Below a side door, room light rises through the gap between the instrument's base plate and the door. Close that gap with a soft strip; the door shuts against it. Yearly need: 600.

Take the plate's top face and its long edge as datum, at the middle of the door. A tongue 100 wide extends the plate 10 mm outward. The closed door's inner face stands about 15 mm outward, leaning from 14.8 at plate level to 15.2 at 5 mm up. The door turns about a line 6 mm outward and 4 mm below the plate's top, on two lugs, one just beyond each end of the tongue. The lugs rise 0.5 to 0.8 mm above the plate's top. At both ends the gap is bounded by upright kerbs, 5 mm high and 168.5 mm apart near the plate, widening to 169 at the door.

A guide rail, 12 wide, lies on the plate across the middle and ends 5 mm outward. Its block is 27 wide, hangs 3 mm above the plate and comes to 2.5 mm inside the edge. A tray passes 13 mm above the plate. The strip must touch neither rail nor block.

The door is opened by hand to change optics. The place is dry.

The gap is straight and the door shuts flat against the strip, wiping a little up its edge, so a flat strip is enough. It is cut from 5 mm black foam sheet: soft enough not to hold the door open, opaque, and level with the kerbs' tops.

- **Length:** 170 mm, so that it presses 0.5 to 0.8 mm on each kerb. A strip of 168 mm would leave a slit of 0.2 to 0.5 mm at each kerb, where light passes.
- **Width:** 20.3 mm, from 4 mm inside the plate's edge to 16.3 mm outside. The door squeezes the outer edge by 1.1 to 1.5 mm. Foam is commonly cut to about ±0.5 mm, which still leaves a squeeze of at least 0.6 mm. With 1 mm less width the squeeze would be only 0.1 to 0.5 mm, and a strip cut narrow would miss the door.
- **Hold:** glue on the 4 mm margin and on the tongue carries it. Beyond them the foam bridges the open gap by itself, with no load but the light push of the door and the kerbs, and the two lugs, which press 0.5 to 0.8 mm into it from below. Keep glue off the lugs.
- **Notch:** 30 mm wide, cut from the inner side to 6 mm beyond the plate's edge. It leaves 1 mm at the rail's end and 1.5 mm at each side of the block. The block hangs lower than the foam's top, so it would catch an uncut strip. Outside the notch 10.3 mm of foam remains, so the notch does not break the light seal.

The part in build123d (millimetres):

```python
"""Door seal. Black foam on the base plate, between the kerbs; the side door shuts against it.

The plate's edge is at X = -170, and outward is -X. Y = 0 is the middle of the door, Z = 0 the plate's top face.
"""

from build123d import *

CUT = Mode.SUBTRACT
SIDE_W = 170


def about(middle, size):
    return middle - size / 2, middle + size / 2


GASKET_T = 5


def slab(x, y, t, r=3):
    with BuildPart() as part:
        with BuildSketch(), Locations((sum(x) / 2, sum(y) / 2)):
            RectangleRounded(x[1] - x[0], y[1] - y[0], r)
        extrude(amount=t)
    return part.part


with BuildPart() as part:
    add(slab((-186.3, -166), about(0, SIDE_W), GASKET_T, 1))  # presses on the door and both kerbs
    add(slab((-176, -160), about(0, 30), GASKET_T, 1), mode=CUT)  # for the slider's guide

result = part.part
```
